- Closes the open end of a landing skid on a small quadcopter, so that the cut edge neither scratches a hall floor nor fills with dirt.
- The skid is aluminium tube, 3 mm outside and 2 mm inside. At one end only 6.5 mm is straight before a bend begins.
- It is pushed in by hand and has to stay there through landings and shaking, without glue.
- Contact with the ground is light and glancing, at the nose as well as the tail.
- 12,000 a year, each costing next to nothing.

A soft plug that grips by its own squeeze needs no glue, so I mould it in TPU.

The stem is 1.7 mm thick and slips into the 2 mm bore. Two barbs on it measure 2.4 mm, so they are pressed in by 0.2 mm all round. Each rises as a cone from its leading end, which makes it easy to push in and harder to pull out. A 0.7 mm land behind the cone bears on the bore. At 4 mm long, the stem ends well before the tube's bend.

The head is 3.3 mm across and covers the cut edge by 0.15 mm all round. It is 1.2 mm thick with a 0.9 mm rounding, so it slides over the floor. The mould parts along the axis, which frees the barbs.

The model, in build123d:

```python
"""Skid tip. Its origin lies on the tube's end; the stem, with two barbs, points down."""

from build123d import *

SKID_D, SKID_WALL = 3, 0.5
SOFT_GRIP = 0.4
TIP_D, TIP_H = 3.3, 1.2
TIP_STEM_D, TIP_STEM_L, BARB_L, BARB_LAND = 1.7, 4, 1.6, 0.7

barb, upward = (SKID_D - 2 * SKID_WALL + SOFT_GRIP) / 2, (Align.CENTER, Align.CENTER, Align.MIN)
with BuildPart() as tip:
    Cylinder(TIP_STEM_D / 2, TIP_STEM_L, align=(Align.CENTER, Align.CENTER, Align.MAX))
    with Locations(*[(0, 0, k * BARB_L - TIP_STEM_L) for k in range(2)]):
        Cone(TIP_STEM_D / 2, barb, BARB_L - BARB_LAND, align=upward)
        with Locations((0, 0, BARB_L - BARB_LAND)):
            Cylinder(barb, BARB_LAND, align=upward)
    Cylinder(TIP_D / 2, TIP_H, align=upward)
    fillet(tip.edges().sort_by(Axis.Z)[-1], TIP_H * 0.75)

result = tip.part
```
